- Job: enclose the wound core of a 100 W servo motor, form its outside and lead out 29 W; winding at most 130 °C.
- Datum: shaft axis and the machine's mounting face; z rearward, y up.
- Core: 37.2 mm square, with two corners cut back to a radius of 5 about the M4 screws and the other two cut off straight through the tubes' axes; z 9.8 to 44.3, bore 22.8; coil ends and wiring fill z 6.3 to 48.9.
- Steel tubes, 4.8 mm across, z 5 to 50, at (−16.26, 16.26) and (16.26, −16.26); they take the clamp load.
- End castings seat at z 5 and z 50, with spigots 23.18 mm across and 1.5 long, true to the core's bore.
- M4 screw heads, 7 mm across, lie behind z 5 at (16.26, 16.26) and (−16.26, −16.26).
- Power plug: seat at y 23.2, x −18.7 to −0.4, z 32.1 to 48.1; its socket, 12.2 × 6 mm, comes up through the seat at x −8.4, z 40.2; M2 screws at (x, z) (−16.3, 34.3), (−16.3, 46), (−2.6, 46).
- Otherwise within 40 mm square.
- 100,000 a year.

Most of the winding's heat crosses this piece, so it is moulded straight round the core, with no air between. The resin is a mineral-filled BMC of 0.9 W/m K. Outside it is 39.8 mm square, which leaves 1.3 mm over the core's flats. If all 29 W left across that wall, they would cost about 29 × 0.0013 / (0.9 × 0.0055 m²) = 8 K.

Two corners are cut away along the whole length to a radius of 3.7 mm about the mounting screws, 0.2 mm more than their heads. A pad on top, flush with one side, carries the plug; brass inserts moulded into it take the M2 screws.

Moulded faces wouldn't hold the castings true to the core. Both registers are therefore bored afterwards, 23.2 mm across and 1.7 deep. The spigots have 0.02 mm of play and end 0.2 mm short of the bottom, so the castings seat on the end faces.

The part in build123d (millimetres):

```python
"""Stator body."""

import functools
import math
from build123d import *

FLANGE = 40
FLANGE_T = 5
BOLT_CIRCLE = 46
MOUNT_ANGLE = 45
TIE_ANGLE = 135
LEAD_IN = 0.3
CAST_DRAFT = 2
MOULD_DRAFT = 0.6
M2 = 2
INSERT_D = 3
INSERT_L = 3
PAD_INSERT_ROOM = 0.6
REGISTER_D = 23.2
REGISTER_DEPTH = 1.7
BODY_W, BODY_END, BODY_R = 39.8, 50, 3.4
RELIEF_R = 3.7  # clears an M4 socket head
PAD_Z, PAD_X, PAD_TOP, PAD_EDGE_R = 31.4, 6.5, 23.2, 0.4
TEETH, TOOTH_PHASE = 12, 15
CORE_Z, SHEET_T, SHEETS = 9.8, 0.5, 69  # stacked to its length within +0.4 and -0.1
CORE_W, CORE_RELIEF_R, CORE_EDGE_R = 37.2, 5, 0.6
BORE_D = 22.8
TOOTH_W, SHOE_X, YOKE_X, SLOT_MOUTH, SLOT_R = 3, 12.1, 16.4, 1.6, 0.3
SLOT_BOTTOM_R = 9  # a round bottom keeps the back iron deep where a slot faces a flat of the core
NEEDLE_LANE, LANE_X = 1.3, 16.4  # stays free between two coils and between the liner's lips, for a needle of 0.9; the resin fills it
LINER_T, LINER_OUT = 0.125, 1.5  # the liner stands this far out of the core, into both end caps
CAP_D, CAP_T, SADDLE_H, INNER_FLANGE_H, OUTER_FLANGE_H = 36.2, 1.6, 1.8, 2.8, 2.7
CAP_STUB = (0.4, 2)  # room for the gate's stub on the rim
COIL_END_H, STAND_X, STAND_SIZE = 3.5, 17.55, (0.9, 2)  # four stands carry the connection ring at the coil ends' height
PEGS = 4
TERMINAL_X = 17.25
TERMINAL_Y = 1.3
TERMINAL_D = 0.6
TIE_SLEEVE_D = 4.8
RING_T, RING_ID, RING_OD = 0.8, 26.4, 36.6
RING_TAB = [(-1, 16), (-5.6, 21.8), (-14.6, 21.8), (-14.6, 19), (-11.7, 17.2), (-11.7, 12)]
TAIL_OUT = 0.3  # terminals and pins stand this far out of the ring
PIN_D = 1
PIN_PITCH = 3.2
PIN_X = -8.4
PIN_Z = 40.2
PIN_TAIL_Y = 20.2
PIN_TIP_Y = 29.4
PIN_BEND_R = 1.5
PIN_POINT = 0.25
EARTH_TIP_Y, EARTH_TAIL_Z = 30, 34.2  # the earth pin makes first and breaks last
SOCKET_W, SOCKET_L, SOCKET_Y, SOCKET_H, SOCKET_KEY = 12.2, 6, 21.8, 3, 2.5
SOCKET_WALL = 1.3
SOCKET_TOP = 30.2
SOCKET_LEAD_IN = 0.6
SOCKET_STUB_D, SOCKET_STUB_H = 1.8, 0.6  # room for the gate's stub under the socket
POWER_SCREWS = [(-16.3, 34.3), (-16.3, 46)]
POWER_SCREWS += [(-2.6, POWER_SCREWS[1][1])]


def polar(radius, angle):
    return radius * math.cos(math.radians(angle)), radius * math.sin(math.radians(angle))


def slope(angle):
    return math.tan(math.radians(angle))


CORNER = polar(BOLT_CIRCLE / 2, MOUNT_ANGLE)[0]
SLOT_ANGLE = 360 / TEETH
CORE_L = SHEET_T * SHEETS
CORE_END = CORE_Z + CORE_L
COIL_X = (SHOE_X + LINER_T, YOKE_X - LINER_T)
SLOT_RADII = (SLOT_R, SLOT_R, SLOT_BOTTOM_R, SLOT_R, SLOT_R)  # of the slot wall's corners, in their order
COIL_WINDOW = TOOTH_W + 2 * LINER_T
COIL_GAP, SHOE_GAP = (width / 2 / math.cos(math.radians(SLOT_ANGLE / 2)) for width in (NEEDLE_LANE, SLOT_MOUTH))  # to the middle of the slot
LINER_LIP, SHOE_LIP = (SHOE_X * slope(SLOT_ANGLE / 2) - gap - TOOTH_W / 2 for gap in (COIL_GAP, SHOE_GAP))
RING_Z = CORE_END + COIL_END_H
EARTH_TAIL_Y = (CORE_W + PIN_D) / 2
TAIL_END = RING_Z + RING_T + TAIL_OUT
TIE_AT = [polar(BOLT_CIRCLE / 2, TIE_ANGLE + a) for a in (0, 180)]
TOOTH_ANGLES = [TOOTH_PHASE + k * SLOT_ANGLE for k in range(TEETH)]
TERMINALS = [polar(math.hypot(TERMINAL_X, TERMINAL_Y), a + side * math.degrees(math.atan2(TERMINAL_Y, TERMINAL_X))) for a in TOOTH_ANGLES for side in (-1, 1)]
PIN_XS = [PIN_X + (k - 1.5) * PIN_PITCH for k in range(4)]
*PHASE_XS, EARTH_X = PIN_XS
BASE = (Align.CENTER, Align.CENTER, Align.MIN)
HANG = (Align.CENTER, Align.CENTER, Align.MAX)


def across(z):
    """The plane square to the shaft at z."""
    return Plane.XY.offset(z)


def deck(y, x=0, z=0):
    """The level plane at height y, facing up; its own x is the motor's X, its own y the motor's -Z."""
    return Plane((x, y, z), x_dir=(1, 0, 0), z_dir=(0, 1, 0))


def half_section(points):
    """The section (radius, z) of a turned shape."""
    with BuildSketch(Plane.XZ) as s:
        Polygon(*points, align=None)
    return s.sketch


def drafted(outline, z_from, z_to, angle, tip_r=0):
    """The outline at z_from, drawn out to z_to and narrowing by the draft angle; tip_r rounds its far end."""
    with BuildPart() as p:
        extrude(across(z_from) * outline, z_to - z_from, dir=(0, 0, 1))
        draft(p.faces() - p.faces().filter_by(Plane.XY), across(z_from), angle if z_to > z_from else -angle)
        if tip_r:
            fillet(p.faces().sort_by(Axis.Z)[-(z_to > z_from)].edges(), tip_r)
    return p.part


def near(vertices, points):
    return [v for v in vertices if any(math.dist((v.X, v.Y), p) < 0.05 for p in points)]


def disc(d, at=(0, 0)):
    with BuildSketch() as s:
        with Locations(at):
            Circle(d / 2)
    return s.sketch


def relieved_square(width, corner_r, relief_r, lip_r):
    """A square whose corners behind the two mounting holes are cut away, rounded about the holes' axes."""
    edge = CORNER - relief_r
    with BuildSketch() as s:
        RectangleRounded(width, width, corner_r)
        with PolarLocations((edge + FLANGE / 4) * math.sqrt(2), 2, MOUNT_ANGLE, rotate=False):
            RectangleRounded(FLANGE / 2, FLANGE / 2, relief_r, mode=Mode.SUBTRACT)
        fillet(near(s.vertices(), [(k * a, k * b) for k in (1, -1) for a, b in ((edge, width / 2), (width / 2, edge))]), lip_r)
    return s.sketch


def ring(outside, bore, length, lead_in=0):
    with BuildPart() as p:
        with BuildSketch():
            Circle(outside / 2)
            Circle(bore / 2, mode=Mode.SUBTRACT)
        extrude(amount=length)
        if lead_in:
            chamfer(p.edges().filter_by(GeomType.CIRCLE), lead_in)
    return p.part


def core_corners():
    """Half of the core's outline (x, y, radius): a corner cut through a tie screw's axis, and a relief behind a mounting hole."""
    half, edge = CORE_W / 2, CORNER - CORE_RELIEF_R
    cut = 2 * CORNER - half
    return [(cut, -half, 0), (half, -cut, 0), (half, edge, CORE_EDGE_R), (edge, edge, CORE_RELIEF_R), (edge, half, CORE_EDGE_R)]


def core_outline():
    corners = [(k * x, k * y, r) for k in (1, -1) for x, y, r in core_corners()]
    with BuildSketch() as s:
        Polygon(*[(x, y) for x, y, _ in corners], align=None)
        for radius in (CORE_RELIEF_R, CORE_EDGE_R):
            fillet(near(s.vertices(), [(x, y) for x, y, r in corners if r == radius]), radius)
    return s.sketch


def slot_wall(lip):
    """The corners of a slot that lies about the X axis, from the back of one tooth's shoe round to the next."""
    half = [(SHOE_X, TOOTH_W / 2 + lip), (SHOE_X, TOOTH_W / 2), (YOKE_X, TOOTH_W / 2)]
    half = [Vector(x, y).rotate(Axis.Z, -SLOT_ANGLE / 2) for x, y in half]
    return [*[(v.X, v.Y) for v in half], (YOKE_X / math.cos(math.radians(SLOT_ANGLE / 2)), 0), *[(v.X, -v.Y) for v in reversed(half)]]


def slot_corners():
    """The same with the slot's mouth, which runs on into the bore."""
    return [(BORE_D / 2 - 1, -SLOT_MOUTH / 2), *slot_wall(SHOE_LIP), (BORE_D / 2 - 1, SLOT_MOUTH / 2)]


def slot_outline():
    with BuildSketch() as s:
        Polygon(*slot_corners(), align=None)
        for corner, radius in zip(slot_corners()[2:-2], SLOT_RADII):
            fillet(near(s.vertices(), [corner]), radius)
    return s.sketch


def slots():
    with BuildSketch() as s:
        with PolarLocations(0, TEETH, TOOTH_PHASE + SLOT_ANGLE / 2):
            add(slot_outline())
    return s.sketch


def winding_outline():
    """All that lies inside the lined bottoms of the slots, with a tooth on the X axis."""
    with BuildSketch() as s:
        RegularPolygon(COIL_X[1], TEETH, major_radius=False, rotation=SLOT_ANGLE / 2)
        fillet(s.vertices(), SLOT_BOTTOM_R - LINER_T)
    return s.sketch


def cap_rim():
    """The end cap's outer flange."""
    with BuildSketch() as s:
        Circle(CAP_D / 2)
        add(winding_outline(), rotation=TOOTH_PHASE, mode=Mode.SUBTRACT)
    return s.sketch


def cap_stands():
    with BuildSketch() as s:
        with PolarLocations(STAND_X, PEGS):
            Rectangle(*STAND_SIZE)
    return s.sketch


@functools.cache
def coil_envelope():
    """A coil with its window filled, about the middle of its tooth; its end turns spread flat."""
    build = COIL_X[1] * slope(SLOT_ANGLE / 2) - COIL_GAP - COIL_WINDOW / 2
    outside = Plane.YZ.offset(COIL_X[1])
    with BuildPart() as p:
        with BuildSketch(outside):
            RectangleRounded(COIL_WINDOW + 2 * build, CORE_L + 2 * (SADDLE_H + build), SADDLE_H - LINER_OUT + build)
        extrude(amount=COIL_X[0] - COIL_X[1])
        draft(p.faces() - p.faces().filter_by(Plane.YZ), outside, -SLOT_ANGLE / 2)
        extrude(winding_outline(), CORE_L / 2 + COIL_END_H, both=True, mode=Mode.INTERSECT)
    return p.part


def ring_outline():
    with BuildSketch() as s:
        Circle(RING_OD / 2)
        Polygon(*RING_TAB, align=None)
        fillet([v for v in s.vertices() if v.Y > RING_TAB[-1][1]], 0.6)
        Circle(RING_ID / 2, mode=Mode.SUBTRACT)
    return s.sketch


def bent_pin(rise, tail):
    """From its tip down to the bend, and on along the shaft's direction."""
    with BuildPart() as p:
        with BuildLine():
            path = FilletPolyline((0, rise, 0), (0, 0, 0), (0, 0, tail), radius=PIN_BEND_R)
        with BuildSketch(Plane(path @ 0, z_dir=path % 0)):
            Circle(PIN_D / 2)
        sweep()
        chamfer(p.faces().filter_by(GeomType.PLANE).edges(), PIN_POINT)
    return p.part


def make_power_pin():
    """Its tail goes through the connection ring."""
    return bent_pin(PIN_TIP_Y - PIN_TAIL_Y, TAIL_END - PIN_Z)


def make_earth_pin():
    """Its tail lies forward along the top of the core."""
    return bent_pin(EARTH_TIP_Y - EARTH_TAIL_Y, EARTH_TAIL_Z - PIN_Z)


def socket_outline(grow=0):
    """One wall is shorter, and a rib in the plug fills its place: turned round, the plug stops on the other wall before a contact touches."""
    with BuildSketch() as s:
        Rectangle(SOCKET_W + 2 * grow, SOCKET_L + 2 * grow)
        with Locations((SOCKET_W / 2 - SOCKET_KEY + grow, SOCKET_L / 2 - SOCKET_WALL + grow)):
            Rectangle(SOCKET_W, SOCKET_L, align=Align.MIN, mode=Mode.SUBTRACT)
    return s.sketch


def socket_block():
    """A floor, and two walls that stand higher than the pins: they guard them, and guide the plug before it touches them."""
    with BuildSketch() as walls:
        add(socket_outline())
        Rectangle(SOCKET_W, SOCKET_L - 2 * SOCKET_WALL, mode=Mode.SUBTRACT)
    with BuildPart() as p:
        extrude(socket_outline(), SOCKET_H)
        add([drafted(wall, SOCKET_H, SOCKET_TOP - SOCKET_Y, MOULD_DRAFT) for wall in walls.faces()])
        chamfer([e for e in p.edges().group_by(Axis.Z)[-1] if abs(e.center().Y) > SOCKET_L / 2 - SOCKET_WALL + LEAD_IN], SOCKET_LEAD_IN)
    return p.part


@functools.cache
def stator_skin():
    with BuildPart() as pad:
        # pad of the power plug, flush with one side
        with Locations((-BODY_W / 2, 0, PAD_Z)):
            Box(PAD_X + BODY_W / 2, PAD_TOP, BODY_END - PAD_Z, align=Align.MIN)
        draft([pad.faces().sort_by(Axis.Z)[0], pad.faces().sort_by(Axis.X)[-1]], deck(PAD_TOP), CAST_DRAFT)
        fillet([e for e in pad.edges() if e.center().Y > 0 and e.center().Z < BODY_END], PAD_EDGE_R)
    with BuildPart() as p:
        extrude(across(FLANGE_T) * relieved_square(BODY_W, BODY_R, RELIEF_R, 0.8), BODY_END - FLANGE_T)
        add(pad.part)
    return p.part


def slot_resin():
    """A slot's mouth and the needle's lane: the resin in them shuts the slot, covers the shoes' tips, and parts the two coils."""
    half = [*slot_corners()[:2], slot_wall(LINER_LIP)[0], (LANE_X, -NEEDLE_LANE / 2)]
    with BuildSketch() as s:
        Polygon(*half, *[(x, -y) for x, y in reversed(half)], align=None)
    return s.sketch


def mandrel_ribs():
    """They index the core in the mould by its slots' mouths; their backs have draft."""
    ends = [(0, 0), (REGISTER_D / 2, 0), (REGISTER_D / 2, REGISTER_DEPTH)]
    with BuildPart() as p:
        revolve(half_section([*[(r, FLANGE_T + z) for r, z in ends], (BORE_D / 2, CORE_Z + CORE_L / 2), *[(r, BODY_END - z) for r, z in reversed(ends)]]), Axis.Z)
        extrude(slots(), BODY_END, mode=Mode.INTERSECT)
    return p.part


@functools.cache
def stator_insert():
    """All that the resin is moulded round: core, sleeves, end caps, coils, ring, socket, pins and threaded inserts.."""
    with BuildSketch() as inner_flanges:
        RegularPolygon(COIL_X[0], TEETH, major_radius=False)
    with BuildPart() as p:
        extrude(across(CORE_Z) * core_outline(), CORE_L)
        for outline, height in ((disc(CAP_D), CAP_T), (inner_flanges.sketch, INNER_FLANGE_H), (cap_rim(), OUTER_FLANGE_H)):
            extrude(across(CORE_Z - height) * outline, CORE_L + 2 * height)
        extrude(across(CORE_Z) * cap_stands().rotate(Axis.Z, 2 * TOOTH_PHASE), -COIL_END_H)
        with Locations([Location((*polar(CAP_D / 2, turn), z), (0, 0, turn)) for z, turn in ((CORE_Z - CAP_T, 2 * TOOTH_PHASE), (CORE_END, 0))]):
            Box(*CAP_STUB, CAP_T, align=BASE)
        # the resin that seeps between the turns and under the ring is left out
        with Locations(across(CORE_END)):
            add(ring(CAP_D, RING_ID, COIL_END_H))
        with BuildSketch(across(CORE_Z - COIL_END_H)):
            with PolarLocations(0, TEETH, TOOTH_PHASE + SLOT_ANGLE / 2):
                add(slot_resin())
        extrude(amount=CORE_L + 2 * COIL_END_H, mode=Mode.SUBTRACT)
        with Locations(across(CORE_Z + CORE_L / 2)), PolarLocations(0, TEETH, TOOTH_PHASE):
            add(coil_envelope())
        extrude(across(RING_Z) * ring_outline(), RING_T)
        with Locations([(x, y, RING_Z) for x, y in TERMINALS]):
            Cylinder(TERMINAL_D / 2, TAIL_END - RING_Z, align=BASE)
        with Locations([(x, y, FLANGE_T) for x, y in TIE_AT]):
            Cylinder(TIE_SLEEVE_D / 2, BODY_END - FLANGE_T, align=BASE)
        with Locations([(x, PIN_TAIL_Y, PIN_Z) for x in PHASE_XS]):
            add(make_power_pin())
        with Locations((EARTH_X, EARTH_TAIL_Y, PIN_Z)):
            add(make_earth_pin())
        # the brazed seam under the earth pin
        with Locations((EARTH_X, CORE_W / 2, EARTH_TAIL_Z)):
            Box(1.4 * PIN_D, 1.4 * PIN_D, PIN_Z - EARTH_TAIL_Z, align=BASE)
        with Locations(deck(SOCKET_Y, PIN_X, PIN_Z)):
            add(socket_block())
            Cylinder(SOCKET_STUB_D / 2, SOCKET_STUB_H, align=HANG)
        with Locations([deck(PAD_TOP, x, z) for x, z in POWER_SCREWS]):
            add(make_insert())
        Cylinder(BORE_D / 2, BODY_END, align=BASE, mode=Mode.SUBTRACT)
    return p.part


def stator_moulding():
    with BuildPart() as p:
        add(stator_skin())
        Cylinder(BORE_D / 2, BODY_END, align=BASE, mode=Mode.SUBTRACT)
        add(mandrel_ribs(), mode=Mode.SUBTRACT)
        add(stator_insert(), mode=Mode.SUBTRACT)
        # passages of the plug's screws through the pad's inserts
        with Locations([deck(PAD_TOP, x, z) for x, z in POWER_SCREWS]):
            Cylinder(M2 / 2, INSERT_L + PAD_INSERT_ROOM, align=HANG, mode=Mode.SUBTRACT)
    return p.part


def make_insert():
    with BuildPart() as p:
        Cylinder(INSERT_D / 2, INSERT_L, align=HANG)
        Hole(M2 / 2)
    return p.part


with BuildPart() as p:
    add(stator_moulding())
    # registers for both castings, bored true to the core
    for z, way in ((FLANGE_T, 1), (BODY_END, -1)):
        revolve(half_section([(0, z), (REGISTER_D / 2 + LEAD_IN, z), (REGISTER_D / 2, z + way * LEAD_IN), (REGISTER_D / 2, z + way * REGISTER_DEPTH),
                              (0, z + way * REGISTER_DEPTH)]), Axis.Z, mode=Mode.SUBTRACT)

result = p.part
```
